- Bottom of a 6 litre hydraulic oil tank on a vehicle, and its only mounting.
- Datum: one of four M5 threads in the two steel bearers below. The others lie 293 mm away in x, 95 mm in y, and both.
- Bearers are 5 mm angles. Their flats support the floor from x = -15 to 40 and from 253 to 308; just beyond, at -15 and 308, their legs stand up 35 mm.
- The tank's welded walls of 2 mm sheet stand on it, outer faces at x = 20 and 273, y = -20 and 115.
- A drain boss with a 28 mm spigot enters from below at x = 118, y = 47.
- Neighbours: an engine bed's edge at y = -40, a side wall at y = 132, and a battery shelf's edge at x = 307, 36 mm above the bearers' flats, past which the tank is lowered.
- Screws are driven from above with the tank in place.
- Oil 180 mm deep, vibration, -10 to 45 °C outside. 60 a year.

Floor and feet can be one flat sheet. I cut it by laser from 2 mm S235, the thickness of the walls, so both sides of each weld heat alike.

In x it runs 31 mm past the walls at both ends. The four 5.5 mm screw holes lie 20 mm outside the walls, where a driver comes straight down beside the tank. No separate brackets are needed, and the screws never pierce the oil space.

In y it stands out by only 5 mm, a ledge for the outside fillet weld. The whole sheet is 315 x 145 mm and clears the engine bed and the side wall. In x it ends 4 mm short of the bearers' legs and passes the battery shelf by 3 mm.

The oil's 180 mm head is only about 1.5 kPa. Over the 135 mm between the walls that bends the sheet by 3 to 4 MPa. The feet ask more of it. Full, the tank weighs about 11 kg, with its centre some 115 mm up; a sideways jolt of 3 g, my assumption, pulls about 130 N at each of two screws. At 20 mm from the wall that bends a 40 mm wide strip of foot by about 100 MPa, under half the yield of S235, so 2 mm holds. The drain hole is 28.4 mm, a loose fit that centres the boss's spigot for its weld.

The part in FreeCAD (millimetres):

```python
"""Tank floor. The brief's datum thread lies at x = -180, y = 265 here; the underside is z = 0."""

import FreeCAD as App
import Part
from FreeCAD import Vector

CLEAR = {3: 3.4, 4: 4.5, 5: 5.5, 6: 6.6, 8: 9, 10: 11, 12: 13.5}
TANK_X = (-160, 93)
TANK_Y = (240, 385)
TANK_FOOT = 31
TANK_T = 2
TANK_BOLTS = [(x, y) for x in (TANK_X[0] - 20, TANK_X[1] + 20) for y in (TANK_Y[0] + 25, TANK_Y[1] - 25)]
SUCTION_THREAD = 22
BOSS_H = 16
TANK_BOSS = [(28, -TANK_T, 0), (36, 0, BOSS_H)], [(SUCTION_THREAD, -TANK_T, BOSS_H)]
TANK_DRAIN_AT = (-62, 312)


def holes(d, places):
    """Cutters for holes through the floor."""
    return [Part.makeCylinder(d / 2, TANK_T + 2, Vector(x, y, -1)) for x, y in places]


BOSS_HOLE_D = TANK_BOSS[0][0][0] + 0.4


def make_tank_floor():
    x = TANK_X[0] - TANK_FOOT, TANK_X[1] + TANK_FOOT
    floor = Part.makeBox(x[1] - x[0], TANK_Y[1] - TANK_Y[0], TANK_T, Vector(x[0], TANK_Y[0], 0))
    corners = [e for e in floor.Edges if e.BoundBox.ZLength > TANK_T / 2]
    floor = floor.makeFillet(5, corners)
    return floor.cut(holes(CLEAR[5], TANK_BOLTS) + holes(BOSS_HOLE_D, [TANK_DRAIN_AT]))


result = make_tank_floor()
Part.show(result)
```
